Design the piece that clamps a plasma torch into its saddle. The saddle has a flat front face with two M4 threads, 45 mm apart, and between them a 120 degree vee in which the torch lies.

Torches run from 12 to 38 mm. Measured from the saddle's face, the front of a 38 mm barrel stands 26.3 mm out and that of a 22 mm barrel 9 mm out. The front of a 12 mm barrel lies 1.5 mm inside the face. A spring post begins 34.5 mm out, on the centre line. The two screws pull with 350 N each, and changing torches must not leave the clamp bent. It works close to the arc, among spatter. Yearly need: 1,000.

One piece has to reach barrels both in front of the saddle's face and behind it. A bowed strap does so if it can be turned round: the hollow side takes 23 to 38 mm, and the back of the bow presses thinner torches.

The bow has a 19 mm inner radius, to match the largest barrel. It is 8.8 mm deep from the ears' faces. Reckoned as a straight beam, the strap bends by 700 N x (45 mm)³ / (48 x 200,000 MPa x 10 mm⁴) = 0.66 mm at the screws, and about 0.9 mm at the ears' ends. A 22 mm barrel stands 9 mm out and leaves only 0.2 mm, so the ears would bottom at under a third of the screws' pull: that torch needs the strap turned round. A 23 mm barrel stands 10.1 mm out and leaves 1.3 mm, so from there up the ears stay clear. On a 38 mm barrel it reaches 28.3 mm out, clear of the post.

On a thin torch the load sits in the middle: 350 N x 22.5 mm = 7.9 N m on a section 15 mm wide and 2 mm thick, or 790 MPa. Soft sheet would take a set. I laser cut and form 420 stainless steel, then harden it and temper it as a spring. The 4.5 mm holes lie near the bends and are drilled after forming.

CAD program (build123d, mm):

```python
"""Torch strap. The faces of its ears toward the saddle lie in x = 0."""

from math import cos, radians, sin
from build123d import *

CLEAR = {3: 3.4, 4: 4.5, 5: 5.5}
TORCH_MAX = 38  # 23 to 38, and 12 to under 23 with the strap turned round
STRAP_T, STRAP_W, STRAP_H, STRAP_R, STRAP_ANGLE, STRAP_FLANK = 2, 56, 15, 3, 46, 2.1
STRAP_PITCH = 45
STRAP_CHORD = (TORCH_MAX / 2 + STRAP_T + STRAP_R) * sin(radians(STRAP_ANGLE)) + STRAP_FLANK * cos(radians(STRAP_ANGLE))

bow, knee = (TORCH_MAX + STRAP_T) / 2, STRAP_R + STRAP_T / 2
with BuildPart() as strap:
    with BuildSketch():
        with BuildLine():
            ear = Line((-STRAP_T / 2, -STRAP_W / 2), (-STRAP_T / 2, -STRAP_CHORD))
            first = JernArc(ear @ 1, ear % 1, knee, STRAP_ANGLE)
            out = PolarLine(first @ 1, STRAP_FLANK, 90 + STRAP_ANGLE)
            middle = JernArc(out @ 1, out % 1, bow, -2 * STRAP_ANGLE)
            back = PolarLine(middle @ 1, STRAP_FLANK, 90 - STRAP_ANGLE)
            second = JernArc(back @ 1, back % 1, knee, STRAP_ANGLE)
            Line(second @ 1, (-STRAP_T / 2, STRAP_W / 2))
        trace(line_width=STRAP_T)
    extrude(amount=STRAP_H / 2, both=True)
    with BuildSketch(Plane.YZ):
        with GridLocations(STRAP_PITCH, 0, 2, 1):
            Circle(CLEAR[4] / 2)
    extrude(amount=-STRAP_T, mode=Mode.SUBTRACT)

result = strap.part
```
